The plate under a wafer-loader camera lies with its underside (z = 0, beam axis at x = y = 0) on the optics: M3 screws with 7 mm washers at (34, ±15) need 0.25 mm of shift, a 4.5 mm tool enters at (33.5, -2.5), a 6.5 mm beam passes, and nothing stands proud. An image sensor, 12.2 x 11.4 x 3.35 mm, sits glass down, centred within 0.1 mm each way, on a gasket squeezed to 1 mm, its back level with the top face, its lead rows 11.43 mm apart and leaving at mid-height. On top go a grounded steel carrier, held from below by M2 x 5 cap screws on 0.4 mm washers at ±(13.5, -11), with M2 tips 1 mm long at ±(12.3, 10.3), and M3 studs 4.8 mm long at (±23, 0), which carry a sheet shield and earth it through the plate; 300 a year, under 40 g, for clean air.

The mass limit picks aluminium: a solid 65 x 38 x 5 mm plate is 33 g, against 97 g in steel. It is milled and anodised.

The thickness adds up from the sensor: 3.35 mm of package, 1 mm of gasket and a 0.65 mm floor, cut last. The 12.35 x 11.55 mm nest leaves 0.075 mm each way, and 3 mm reliefs free the package's corners. A pocket 14 mm wide and 2 mm deep clears the leads. The light opening is 7.2 mm.

Mounting holes of 3.6 mm give 0.3 mm of shift, and the tool hole is 5 mm.

The carrier's screws pass 2.5 mm holes, so the carrier can settle to the sensor. Their counterbores, 4.4 mm wide and 3 mm deep, sink the heads 0.6 mm. Blind holes 2 mm deep take the screw tips. The studs' through threads end 0.2 mm beyond them. Counterbores and threads are masked from anodising, for the ground path.

The part in CadQuery (millimetres):

```python
"""Base."""

import cadquery as cq

BASE_L, BASE_W, BASE_T, BASE_X, EDGE_BREAK = 65, 38, 5, 5, 0.2
MOUNT_D, MOUNTS = 3.6, [(34, -15), (34, 15)]  # for the loader's M3 screws, with room to align
TOOL_HOLE_D, TOOL_HOLE = 5, (33.5, -2.5)
WINDOW_D = 7.2  # light opening
CBORE_D, CBORE_DEPTH = 4.4, 3  # left bare, like the threads, so that the carrier screws earth base and shield
RECESS_D, TIP_ROOM = 3, 2  # at the nest's corners and under the board screws
POST_X = 23
POSTS = [(-POST_X, 0), (POST_X, 0)]
M3 = 3
M3_CORE = 2.5
CARRIER_SCREWS = [(13.5, -11), (-13.5, 11)]
BOARD_SCREWS = [(-12.3, -10.3), (12.3, 10.3)]
CCD_L = 12.2
CCD_W = 11.4
CCD_H = 3.35
GASKET_FITTED = 1
NEST_PLAY, CORNER_INSET = 0.15, 0.8
NEST, NEST_DEPTH = (CCD_L + NEST_PLAY, CCD_W + NEST_PLAY), CCD_H + GASKET_FITTED
NEST_CORNERS = [(x * (NEST[0] / 2 - CORNER_INSET), y * (NEST[1] / 2 - CORNER_INSET)) for x in (-1, 1) for y in (-1, 1)]
LEAD_ROOM, LEAD_ROOM_R, LEAD_ROOM_DEPTH = (NEST[0], 14), 2, 2

bottom = cq.Workplane("XY")
top = cq.Workplane("XY", origin=(0, 0, BASE_T))
lead_room = cq.Sketch().rect(*LEAD_ROOM).vertices().fillet(LEAD_ROOM_R).reset()
nest = cq.Sketch().rect(*NEST).push(NEST_CORNERS).circle(RECESS_D / 2).reset().clean()

base = (
    cq.Workplane("XY", origin=(BASE_X, 0, 0))
    .box(BASE_L, BASE_W, BASE_T, centered=(True, True, False))
    .faces("|Z")
    .edges()
    .chamfer(EDGE_BREAK)
    .copyWorkplane(top)
    .placeSketch(lead_room)
    .cutBlind(-LEAD_ROOM_DEPTH)
    .copyWorkplane(top)
    .placeSketch(nest)
    .cutBlind(-NEST_DEPTH)
)
for d, places in (WINDOW_D, [(0, 0)]), (MOUNT_D, MOUNTS), (TOOL_HOLE_D, [TOOL_HOLE]), (M3, POSTS):
    base = base.copyWorkplane(top).pushPoints(places).hole(d)
base = base.copyWorkplane(top).pushPoints(BOARD_SCREWS).hole(RECESS_D, TIP_ROOM)
# the M3 tap drill lets the carrier follow the CCD
base = base.copyWorkplane(top).pushPoints(CARRIER_SCREWS).hole(M3_CORE)
base = base.copyWorkplane(bottom).pushPoints(CARRIER_SCREWS).circle(CBORE_D / 2).cutBlind(CBORE_DEPTH)

result = base
```
